Seven of these finger buttons, 18.5 mm apart, play the melody on a toy accordion; that makes 700,000 a year. Each is fixed to a plated steel lever's tab, 1.2 mm thick and 6 mm wide, which rises 6.5 mm from the lever's shoulder, with a 0.8 mm fillet in the corner between them, and has a 2 mm hole 3 mm below its top. With the shelf's top as datum, the shoulder lies 2.5 mm below it. The button passes a 13.5 mm hole whose axis leans 16° to its own, sinks 3.8 mm and must still stand above the shelf. Children aged four to eight press it, thump it with 50 N and may pull it with 90 N.

A cored ABS cap, moulded in many cavities, suits 700,000 a year. It is 12 mm across, which leaves about 0.7 mm a side in the hole for the lean and the lever's swing. At 8.5 mm high it stands 6 mm proud, and 2.2 mm when pressed. The wall is 1.4 mm and the top edge is rounded by 0.7 mm.

Inside, two cheeks and two thin ribs form a slot of 1.35 x 6.3 mm round the tab, with room for cement. On one side the rim rests on the lever's shoulder, which takes part of a thump off the glue.

Cement sets through the tab's hole and keys the cap on. At 90 N that plug alone would see 90 / (2 x 3.14 mm²) = 14 MPa in shear. The bond to the tab's faces helps, but the joint needs a pull test.

The part in FreeCAD (millimetres):

```python
"""Treble button. z = 0 is its rim, on the lever's shoulder, 2.5 mm below the shelf's top."""

import math

import FreeCAD as App
import Part
from FreeCAD import Vector

RIB = 1.2
DRAFT = 1
GLUE_GAP = 0.15
KEY_D = 12
KEY_PROUD = 6
BUTTON_WALL, BUTTON_R, TAB_RIB = 1.4, 0.7, 1
LEVER_T = 1.2
ARM_TOP = -2.5
TAB_W = 6
SLOPE = math.tan(math.radians(DRAFT / 2))


def boss(diameter, height):
    """A post that is diameter across at height above the plane, and grows toward it."""
    return Part.makeCone(diameter / 2 + height * SLOPE, diameter / 2, height)


def button(diameter, height):
    cap = boss(diameter, height)
    top_edges = [e for e in cap.Edges if all(v.Z > height - 0.001 for v in e.Vertexes)]
    cap = cap.makeFillet(BUTTON_R, top_edges)
    return cap.cut(boss(diameter - 2 * BUTTON_WALL, height - BUTTON_WALL))


def rectangle(length, width, z):
    x, y = length / 2, width / 2
    return Part.makePolygon(
        [Vector(-x, -y, z), Vector(x, -y, z), Vector(x, y, z), Vector(-x, y, z), Vector(-x, -y, z)]
    )


def rib(length, width, height):
    """A block that is length by width at z = 1, and grows upward."""
    growth = 2 * height * SLOPE
    return Part.makeLoft(
        [rectangle(length, width, 1), rectangle(length + growth, width + growth, 1 + height)],
        True,
        True,
    )


height = KEY_PROUD - ARM_TOP
rib_height = height - 1 - BUTTON_WALL

# two cheeks and two thin ribs hold the lever's tab
ribs = rib(LEVER_T + 2 * RIB, TAB_W - RIB, rib_height).fuse(
    rib(TAB_RIB, KEY_D - BUTTON_WALL, rib_height)
)
slot_t = LEVER_T + GLUE_GAP
slot_w = TAB_W + 2 * GLUE_GAP
slot = Part.makeBox(slot_t, slot_w, height - BUTTON_WALL, Vector(-slot_t / 2, -slot_w / 2, 0))
key = button(KEY_D, height).fuse(ribs).cut(slot).removeSplitter()

result = key
Part.show(result)
```
